- Seals a plastic cap on the rim of a robot's wrist housing against dust and splashes (IP54).
- Rim: the end of a tube 75 mm across with a 3 mm wall, cut off at 20.5° to the square. The bore widens slightly upward. On the high side the housing runs out into a side port, and the rim reaches up to 3 mm further out.
- The cap's edge stands 1.35 mm off the rim, measured square to it. Three M3 screws hold the plastic cap to brass posts, so the closing force must be small.
- The cap comes off for service; the seal must stay on the housing.
- Nothing may hang into the bore, where wires and a circuit board sit.
- 12,000 a year.

Three small screws can't squeeze solid rubber evenly along a slanted rim, so I use closed-cell foam. It is 2 mm thick and closes to 1.35 mm, a squeeze of a third, which takes up the unevenness of a moulded cap.

A tube cut at 20.5° has an oval rim, longer by 1 / cos 20.5° = 1.068. The gasket is therefore a flat oval ring, 79.9 × 74.8 mm outside and 75.2 × 70.4 mm inside. Seen along the tube it is 2.2 mm wide and lies 0.1 mm inside the tube's 75 mm outline. Its inner edge clears the bore by 0.5 mm where that is widest, on the high side. The die and the hand that sticks the ring down can each be out by a few tenths; a hole 1 mm smaller would clear the bore by only 0.02 mm, and foam would hang into it. The cap's edge is 2 mm wide and lies outside the hole but for 0.2 mm on the low side, so the seal loses next to nothing.

A steel-rule die cuts it from sheet with an adhesive back. The adhesive side goes on the housing, so the cap lifts off clean.

The part in CadQuery (millimetres):

```python
"""Small cap gasket, drawn flat and not yet squeezed: adhesive side on z = 0, long way along x."""

import math
import cadquery as cq

GASKET_T = 2

r = 37.5
slant = 20.5

stretch = 1 / math.cos(math.radians(slant))
result = (
    cq.Workplane("XY")
    .ellipse((r - 0.1) * stretch, r - 0.1)
    .ellipse((r - 2.3) * stretch, r - 2.3)  # 0.5 clear of the bore, for errors of die and hand
    .extrude(GASKET_T)
)
```
